Two equal toothed pulleys carry a 1:1 belt drive from a servo motor to a wrist reducer, 175 mm away. Design one piece that works at both ends.

The belt is bought: HTD 5M, 9 mm wide, 90 teeth. Both shafts are 8 mm in diameter with a flat 0.5 mm deep. They point the same way and end level, 12.5 mm above the reducer's case; the last 12 mm of each is free. A lid closes 15 mm above the reducer's case, so everything has to fit between them. 

Peak torque is 0.36 Nm, reversing, at up to 5,000 rpm. The belt must not walk off. Clean and dry under the lid. That makes 600 a year; each must come off with a hex key.

The belt and centre distance settle the tooth count: 90 - 2 × 175 / 5 = 20. At the 31.8 mm pitch diameter the peak pull is 0.36 / 0.0159 = 23 N, so 6061 is strong enough and adds little inertia. The blank is turned from bar, then its grooves are milled. Sharp tooth tips would wear the belt, so the groove cutter also rounds them to a radius of 0.4 mm, as is usual for HTD 5M.

The pulley is 12 mm long with one flange, 36 mm across and 1.5 mm thick. That leaves 10.5 mm of teeth for the 9 mm belt. One flange each is enough: with one pulley turned over, the two flanges stand on opposite sides of the belt, and no second flange has to be pressed on. Level with each other, the pulleys would leave only 12 - 2 × 1.5 = 9 mm between the flanges, and the belt would rub on both. So the reducer's pulley ends flush with its shaft, its flange toward the case, and the motor's is turned over and stands 1 mm past its shaft's end. The belt then has 10 mm, and the lid is still 15 - 13.5 = 1.5 mm away.

An M4 set screw bears on the shaft's flat. Its thread starts in a tooth groove. The groove is 0.8 mm narrower than the thread, so the edges that the tap leaves in the tips on either side are deburred. An 8 mm screw ends 1.65 mm below the groove's floor, clear of the belt.

The part in FreeCAD (millimetres):

```python
"""Pulley. HTD 5M; the two pulleys have their flanges on opposite sides of the belt"""

import math
import FreeCAD as App
import Part
from FreeCAD import Vector

WRIST_MOTOR_SHAFT = 8
PULLEY_TEETH = 20
PULLEY_D = 30.7
PULLEY_FLANGE = (36, 1.5)
PULLEY_LONG = 12
PULLEY_GROOVE = (3.2, 2.2)
PULLEY_TIP = 0.4  # the radius of the tooth tips, which spares the belt
PULLEY_TAP = 4


def chamfered(corners):
    """A third number chamfers that square corner."""
    points = []
    for before, (r, z, *size), after in zip([corners[-1], *corners], corners, [*corners[1:], corners[0]]):
        for other in (before, after) if size else ():
            run = math.dist((r, z), other[:2])
            points.append((r + (other[0] - r) * size[0] / run, z + (other[1] - z) * size[0] / run))
        if not size:
            points.append((r, z))
    return points


PULLEY_PROFILE = chamfered([
    (WRIST_MOTOR_SHAFT / 2, 0, 0.3),
    (PULLEY_FLANGE[0] / 2, 0, 0.3),
    (PULLEY_FLANGE[0] / 2, PULLEY_FLANGE[1]),
    (PULLEY_D / 2, PULLEY_FLANGE[1]),
    (PULLEY_D / 2, PULLEY_LONG, 0.3),
    (WRIST_MOTOR_SHAFT / 2, PULLEY_LONG, 0.3),
])

# One groove, on +x, with the roundings of the teeth beside it
wide, deep = PULLEY_GROOVE
z = PULLEY_FLANGE[1]
root = PULLEY_D / 2 - deep + wide / 2
tip = PULLEY_D / 2 + 0.01  # just clear of the blank, which keeps its turned outside between the roundings
y = wide / 2 + PULLEY_TIP
x = math.sqrt((tip - PULLEY_TIP) ** 2 - y ** 2)
angle = math.atan2(y, x)
middle = (angle - math.pi / 2) / 2
outside = PULLEY_FLANGE[0] / 2


def flank(side):
    """One side of the groove, from its root outward."""
    wall_end = Vector(x, side * wide / 2, z)
    arc_middle = Vector(x + PULLEY_TIP * math.cos(middle), side * (y + PULLEY_TIP * math.sin(middle)), z)
    arc_end = Vector(tip * math.cos(angle), side * tip * math.sin(angle), z)
    return [
        Part.makeLine(Vector(root, side * wide / 2, z), wall_end),
        Part.Arc(wall_end, arc_middle, arc_end).toShape(),
        Part.makeLine(arc_end, Vector(outside * math.cos(angle), side * outside * math.sin(angle), z)),
    ]


edges = [
    Part.Arc(Vector(root, -wide / 2, z), Vector(root - wide / 2, 0, z), Vector(root, wide / 2, z)).toShape(),
    *flank(1),
    Part.makeLine(Vector(outside * math.cos(angle), outside * math.sin(angle), z),
                  Vector(outside * math.cos(angle), -outside * math.sin(angle), z)),
    *reversed(flank(-1)),
]
groove = Part.Face(Part.Wire(edges)).extrude(Vector(0, 0, PULLEY_LONG))
grooves = [groove.rotated(Vector(0, 0, 0), Vector(0, 0, 1), i * 360 / PULLEY_TEETH) for i in range(PULLEY_TEETH)]

points = [Vector(r, 0, h) for r, h in PULLEY_PROFILE]
pulley = Part.Face(Part.makePolygon(points + points[:1])).revolve(Vector(0, 0, 0), Vector(0, 0, 1), 360)
pulley = pulley.cut(grooves)

# Threads stand at their major diameter
tap = Part.makeCylinder(PULLEY_TAP / 2, PULLEY_D / 2 - 2,
                        Vector(PULLEY_D / 2, 0, (PULLEY_LONG + PULLEY_FLANGE[1]) / 2), Vector(-1, 0, 0))
pulley = pulley.cut(tap).removeSplitter()

result = pulley
Part.show(result)
```
